A strap-locking cam, 25.4 mm wide with a 5.2 mm hole, swings in the plastic fork of a tool handle and needs an axle that can be put in from one side and taken out for service. The fork's inner faces are 26 mm apart, and the outer faces round its 5.2 mm holes are 41 mm apart, each sunk 6.5 mm in a notch 15 mm wide that nothing may stand out of. The cam presses on the axle with up to 250 N, spread over its width, in damp surroundings; 150 tools are built a year.

A headed pin with a clip goes in from one side and comes out again with simple tools. It is turned from stainless 303, which cuts well and resists damp, then tumbled smooth.

The diameter is 5 mm, for 0.2 mm play. Each side of the fork bears over 7.5 mm. Taking the supports at the middle of those lengths, the bending moment is 125 × (16.75 - 6.35) = 1300 Nmm, or 106 MPa, about half of what the steel yields at.

The head is 9 mm across and 1.5 mm thick, well inside the notch. The groove for a size 4 retaining clip begins 41.5 mm under the head, which leaves 0.5 mm of end play and keeps the weakened 4 mm section outside the loaded length. The pin is 46.5 mm long under its head, so its tip stays 1 mm inside the notch, and a 0.5 mm chamfer helps it in.

The model, in CadQuery:

```python
"""Pivot pin."""

import cadquery as cq

PIN_D = 5
PIN_SEAT = 20.5
PIN_END = 26
PIN_HEAD_D = 9
PIN_HEAD_T = 1.5
CLIP_GROOVE_D = 4
CLIP_GROOVE_W = 0.8
PIN_GROOVE = -2 * PIN_SEAT - 0.5
PIN_PROFILE = [(PIN_D / 2 - 0.5, -PIN_SEAT - PIN_END), (PIN_D / 2, 0.5 - PIN_SEAT - PIN_END), (PIN_D / 2, PIN_GROOVE - CLIP_GROOVE_W), (CLIP_GROOVE_D / 2, PIN_GROOVE - CLIP_GROOVE_W),
               (CLIP_GROOVE_D / 2, PIN_GROOVE), (PIN_D / 2, PIN_GROOVE), (PIN_D / 2, 0), (PIN_HEAD_D / 2, 0), (PIN_HEAD_D / 2, PIN_HEAD_T)]

result = (
    cq.Workplane("XZ")
    .polyline([(0, PIN_PROFILE[0][1]), *PIN_PROFILE, (0, PIN_HEAD_T)])
    .close()
    .revolve(360, (0, 0, 0), (0, 1, 0))
)
```
